A dark vent panel dresses the left cheek of a toy robot's head. It is for looks only, carries no air, and has to stay on when the head is gripped.

Datum: the line through two 3.06 mm holes in the head's side, 19 mm apart, one behind the other.

- The wall is 2.9 mm thick at the front hole and 3.0 mm at the rear one, with circuits behind it.
- The holes are in a flat raised pad, which runs from 9.5 mm below the line to 7 mm above it, and from 8 mm ahead of the front hole to 10 mm behind the rear one.
- A round cap, 16 mm across, sits on the head with its centre 19.2 mm above the line and 7 mm behind the rear hole.
- The top edge of a side panel runs 12 mm below the line.
- The maker assembles by hand and has no welding.
- Needed: 100,000 a year.

A small ABS moulding, cemented on, is enough for a part that only has to look right. It is a faceted shell about 49 mm long and 20.8 mm high at the seat, standing 6 mm proud. Above, that leaves 0.8 mm to the cap's lowest edge; below, it clears the side panel.

Two 3 mm pegs place it and give the cement some depth. They are 2.8 mm long, so they end 0.1 to 0.2 mm short of the wall's inner face and touch no circuits.

The lower and rear rims are cemented to the pad too. The top edge and the front tip reach past it and stand 1 to 2 mm off the head, so a finger can hook behind the top. A pull of 50 N there puts 50 × 19.9 / 9.5 = 105 N on the pegs, or 2.2 MPa on their 47 mm² of cement, which a sound solvent joint in ABS bears.

Three flutes, each 2.2 mm wide and 0.9 mm deep, suggest vents. The wall is 2.2 mm thick so that 1.3 mm remains below them. Openings right through would show the head's shell behind. The back is open and flat, so the mould parts at the rim and needs no slides.

The model, in build123d:

```python
"""Vent left. x runs back along the head, z out from it."""

import math
from functools import cache
from itertools import combinations
from build123d import *

WALL = 1.6
DRAFT = 1.0
SEAM_DEPTH = 0.5
VENT_Y = (17, 52)
VENT_PEGS = (24, 43)
TOP = Plane.XY
FRONT = Plane.XZ


def polar(radius, angle, about=(0, 0)):
    return (about[0] + radius * math.cos(math.radians(angle)), about[1] + radius * math.sin(math.radians(angle)))


def rect(x0, y0, x1, y1, radius=0):
    return [(x0, y0, radius), (x1, y0, radius), (x1, y1, radius), (x0, y1, radius)]


def lean(height, draft=DRAFT):
    return abs(height) * math.tan(math.radians(draft))


def around(*circles):
    """The corners of a belt that runs counter-clockwise round circles (x, y, radius)."""
    lines = []
    for (x0, y0, r0), (x1, y1, r1) in zip(circles, circles[1:] + circles[:1]):
        lines.append(math.atan2(y1 - y0, x1 - x0) - math.acos((r0 - r1) / math.hypot(x1 - x0, y1 - y0)))
    corners = []
    for (x, y, r), a, b in zip(circles, lines[-1:] + lines, lines):
        turn = (b - a) % math.tau
        if turn > 1.5 * math.pi:
            return around(*(c for c in circles if c != (x, y, r)))
        parts = 1 + (turn > 2.5)
        corners += [(*polar(r / math.cos(turn / parts / 2), math.degrees(a + turn * (k + 0.5) / parts), (x, y)), r) for k in range(parts)]
    return corners


def trace(corners, z, inset):
    """For each corner (x, y[, radius]) of an outline drawn in by inset: where its arc starts, its middle, its end, its centre and its angle."""
    points = [Vector(c[0], c[1], z) for c in corners]
    hand = math.copysign(1, sum(a.cross(b).Z for a, b in zip(points, points[1:] + points[:1])))
    out = []
    for k, corner in enumerate(corners):
        u, v = (points[k] - points[k - 1]).normalized(), (points[(k + 1) % len(points)] - points[k]).normalized()
        turn = math.atan2(u.cross(v).Z, u.dot(v))
        way = math.copysign(1, turn)
        left = Vector(-u.Y - v.Y, u.X + v.X) / (1 + u.dot(v))
        tip = points[k] + left * (hand * inset)
        radius = max(corner[2] - inset * hand * way, 0) if len(corner) > 2 and corner[2] else 0
        run, centre = radius * math.tan(abs(turn) / 2), tip + left * (way * radius)
        out.append((tip - u * run, centre + (tip - centre).normalized() * radius if radius else None, tip + v * run, centre, math.degrees(turn)))
    return out


def outline(corners, z=0, inset=0):
    arcs, edges = trace(corners, z, inset), []
    for (start, middle, end, _, _), after in zip(arcs, arcs[1:] + arcs[:1]):
        edges += [Edge.make_three_point_arc(start, middle, end)] if middle else []
        edges += [Edge.make_line(end, after[0])] if (after[0] - end).length > 1e-5 else []
    return Wire(edges)


def pad(corners, z0, z1, on=TOP, inset=0, draft=DRAFT, edge=0):
    """The outline extruded from z0, where it is widest, to z1 with draft; edge rounds the far rim."""
    far = inset + lean(z1 - z0, draft)
    if not draft:
        solid = Solid.extrude(Face(outline(corners, z0, inset)), (0, 0, z1 - z0))
    else:
        low, high = trace(corners, z0, inset), trace(corners, z1, far)
        faces = [Face(outline(corners, z0, inset)), Face(outline(corners, z1, far))]
        for k, (a, b) in enumerate(zip(low, high)):
            if a[1]:
                faces.append(Face.revolve(Edge.make_line(a[0], b[0]), abs(a[4]), Axis(a[3], (0, 0, a[4]))))
            if (a[0] - low[k - 1][2]).length > 1e-5:
                faces.append(Face(Wire.make_polygon([low[k - 1][2], a[0], b[0], high[k - 1][2]])))
        solid = Solid(Shell(faces)).fix()
    if edge:
        solid = solid.fillet(edge, solid.faces().sort_by(Axis.Z)[-1 if z1 > z0 else 0].edges())
    return solid.transform_shape(on.reverse_transform)


def turned(profile, at=(0, 0), on=TOP):
    """A profile of corners (radius, z[, corner radius]) revolved about the normal through at."""
    section = Face(outline(profile)).transform_shape(FRONT.reverse_transform)
    return Solid.revolve(section, 360, Axis.Z).transform_shape(Plane(on.from_local_coords(at), on.x_dir, on.z_dir).reverse_transform)


def peg(at, d, z0, z1, on=TOP, draft=DRAFT, lead=0, edge=0):
    """A round boss or core pin, d across at z0, with draft towards z1 and a lead-in or a rounded edge there."""
    tip = d / 2 - lean(z1 - z0, draft)
    end = [(tip, z1 - math.copysign(abs(lead), z1 - z0)), (tip - lead, z1)] if lead else [(tip, z1, edge)]
    return turned([(0, z0), (d / 2, z0), *end, (0, z1)], at, on)


def block(x0, y0, z0, x1, y1, z1):
    return pad(rect(x0, y0, x1, y1), z0, z1, draft=0)


def bar(a, b, width):
    """The corners of a round-ended bar or slot from a to b."""
    return around((*a, width / 2), (*b, width / 2))


def facets(points, wall=0, across=None):
    """The faceted body spanned by points, and by their mirror images if across names an axis; with wall, the room inside it."""
    points = [Vector(p) for p in points]
    if across:
        points += [Vector(*(-v if n == across else v for n, v in zip("xyz", p))) for p in points if tuple(p)["xyz".index(across)]]
    with BuildPart() as body:
        ConvexPolyhedron(points)
    if not wall:
        return body.part.solid()
    planes, corners, faces = [(f.normal_at(), f.normal_at().dot(f.center()) - wall) for f in body.faces()], [], []
    for (a, p), (b, q), (c, r) in combinations(planes, 3):
        if abs(det := a.dot(b.cross(c))) > 1e-7:
            corner = (b.cross(c) * p + c.cross(a) * q + a.cross(b) * r) / det
            if all(n.dot(corner) < d + 1e-7 for n, d in planes) and all((corner - other).length > 1e-5 for other in corners):
                corners.append(corner)
    for normal, distance in planes:
        if len(rim := [c for c in corners if abs(normal.dot(c) - distance) < 1e-6]) > 2:
            on = Plane(sum(rim, Vector()) / len(rim), z_dir=normal)
            faces.append(Face(Wire.make_polygon(sorted(rim, key=lambda c: math.atan2(on.to_local_coords(c).Y, on.to_local_coords(c).X)))))
    return Solid(Shell(faces)).fix()


def cut(*solids):
    add(list(solids), mode=Mode.SUBTRACT)


@cache
def vent_corners():
    front, rear = VENT_Y
    return [(front - 15, 3, -3), (front - 13, 2, 1), (front, 11.4, -3), (front + 2, 4.2, 6), (rear - 1, 4.2, 6), (rear + 0.6, 11.4, -3), (front, 9.6, 2.4), (rear, 9.6, 2.4)]


def vent_room():
    return facets([(x, y, -8 if z < 0 else z) for x, y, z in vent_corners()], WALL + 0.6, "y")


front, body = VENT_Y[0], vent_corners()
with BuildPart() as vent:
    add(facets(body, across="y"))
    cut(vent_room(), block(-10, -20, -10, 60, 20, 0))
    for x in (front + 9, front + 18, front + 27):
        cut(pad(rect(x - 1.1, -14, x + 1.1, 14), 7, 0.8, draft=2) - facets(body, 0.9, "y"))
    cut(*[pad(bar((front - 10.5, 1.3 * k), (front, 3.6 * k), 0.7), 7, 0.8) - facets(body, SEAM_DEPTH, "y") for k in (-1, 0, 1)])
    for x in VENT_PEGS:
        add([peg((x, 0), 3.4, 4.6, 0), peg((x, 0), 3, 0, -2.8, draft=0, lead=0.3)])

result = vent.part
```
